Four of these are needed a year, two for each rack that carries an electronics box over a bicycle's rear wheel. Along the rail, with x forward from the rear axle, three cross bars 15 mm square meet its inner side at −202, −62 and 78 mm. Struts of 8 mm rod support it from below at −190, −56 and 61 mm, and an upright 20 mm wide at 2 mm. The box is bolted down from above by M5 bolts at −135 and 28 mm, into flush rivet nuts that need a 7 mm hole and are 11 mm long. Box, screen and contents weigh about 5 kg. A kerb may load them with five times their weight, and someone may lean on the box with 300 N.

The load is small: someone leaning on the box adds 300 N to its own 49 N, which is more than a kerb brings and makes about 87 N at each bolt. Between the struts at −190 and −56 mm that bends the rail with 2.8 N m, and a 15 × 15 × 1.5 mm tube, with a modulus of about 228 mm³ left at the bolt's hole, sees 12 MPa, or 50 if one bolt took the whole load.

What sizes the tube is the rivet nut. It hangs 11 mm down from the top face, and a 15 mm tube has 13.5 mm there; a 12 mm one would have only 10.5. The 15 mm section also lies flush with the cross bars, so the box gets a flat seat.

I saw the tube from 6061 stock, 300 mm long, which carries it just past the outer cross bars for their welds. Two 7 mm holes go through the top wall only. The ends stay open while it is welded, so it needs no vent.

CAD program (build123d, mm):

```python
"""Rack rail."""

from collections import namedtuple
from build123d import *

PITCH = {3: 0.5, 4: 0.7, 5: 0.8, 6: 1.0, 8: 1.25}  # ISO metric coarse
RACK_TUBE = 15
RACK_WALL = 1.5
RACK_X = (-212, 88)
RACK_BOLTS = (-135, 28)
Z = Vector(0, 0, 1)
Drilled = namedtuple("Drilled", "at along d depth tap sink reamed", defaults=(0, 0, False))  # tap: thread depth; sink: countersink diameter


def drill(holes):
    """Cuts plain, countersunk and tapped holes; under a blind thread lies its core hole."""
    tools = []
    for h in holes:
        plane, r = Plane(Vector(h.at), z_dir=Vector(h.along)), h.d / 2
        tools.append(Solid.make_cylinder(r, h.tap or h.depth, plane))
        if h.tap and h.depth > h.tap:
            tools.append(Solid.make_cylinder(r - PITCH[h.d] / 2, h.depth, plane))
        if h.sink:
            tools.append(Solid.make_cone(h.sink / 2, r, h.sink / 2 - r, plane))
    add(tools, mode=Mode.SUBTRACT)


RIVET_NUT_D = 7
RACK_RAIL_HOLES = [Drilled(Vector(x, 0, RACK_TUBE / 2), -Z, RIVET_NUT_D, RACK_WALL + 0.5) for x in RACK_BOLTS]


def box_tube(section, wall, start, end):
    with BuildSketch(Plane.YZ.offset(start)) as profile:
        Rectangle(*section)
        Rectangle(section[0] - 2 * wall, section[1] - 2 * wall, mode=Mode.SUBTRACT)
    extrude(profile.sketch, end - start)


with BuildPart() as part:
    box_tube((RACK_TUBE, RACK_TUBE), RACK_WALL, *RACK_X)
    drill(RACK_RAIL_HOLES)

result = part.part
```
